A cart's battery lies under an opening of 900 × 580 mm in its load deck. This part is the top plate of the lid over it. All positions are from the opening's centre.

- Loads may stand on it: one foot of 49 kN on 200 × 200 mm, anywhere.
- Eight ribs, each 25 mm thick, are welded under it across the opening, at 110 mm pitch and symmetrical about the centre. They carry the load to the frame.
- Four M8 screws with 14 mm heads go into the deck at ±465 mm lengthwise and ±275 mm across. The threads are drilled in the welded frame.
- A lifting boss under the plate has a 20 mm neck that comes up through the centre.
- It may stand at most 10 mm above the deck.
- A crane takes it off. Indoors, with drips; 60 a year.

The plate only has to span from rib to rib, 85 mm clear. The foot presses with 49,000 / 200² = 1.23 MPa. For a strip resting freely on two ribs, 8 mm thick, that gives 1.23 × 85² / 8 over 8² / 6, or about 104 MPa. So 8 mm S235 is enough, and it keeps the step above the deck under 10 mm.

It measures 960 × 640 mm and laps the deck by 30 mm all round. The lap sheds drips and puts each screw in the middle of the rim, 15 mm from either edge.

The screw holes are 10 mm for M8. That takes up errors between the laser-cut plate and threads drilled in a welded frame, and the 14 mm heads still cover them. The centre hole is 20.5 mm for the boss's neck. Everything is cut in one laser run.

CAD program (FreeCAD, mm):

```python
"""Hatch."""

import FreeCAD as App
import Part
from FreeCAD import Vector

SIDES = (-1, 1)
CORNERS = [(sx, sy) for sx in SIDES for sy in SIDES]
HATCH_L = 960
HATCH_W = 640
HATCH_T = 8
HATCH_CORNER_R = 5
HATCH_SCREWS = [(sx * 465, sy * 275) for sx, sy in CORNERS]
HATCH_SCREW_HOLE = 10
BOSS_NECK = 20
NECK_PLAY = 0.5


def hole(x, y, diameter):
    """A cutter through the whole thickness of the hatch."""
    return Part.makeCylinder(diameter / 2, HATCH_T + 2, Vector(x, y, -HATCH_T / 2 - 1))


# The plate, with z = 0 in the middle of its thickness
plate = Part.makeBox(
    HATCH_L, HATCH_W, HATCH_T, Vector(-HATCH_L / 2, -HATCH_W / 2, -HATCH_T / 2)
)
upright = [
    e
    for e in plate.Edges
    if e.BoundBox.ZLength > HATCH_T / 2
]
plate = plate.makeFillet(HATCH_CORNER_R, upright)

holes = [hole(0, 0, BOSS_NECK + NECK_PLAY)]
holes += [hole(x, y, HATCH_SCREW_HOLE) for x, y in HATCH_SCREWS]

result = plate.cut(holes)
Part.show(result)
```
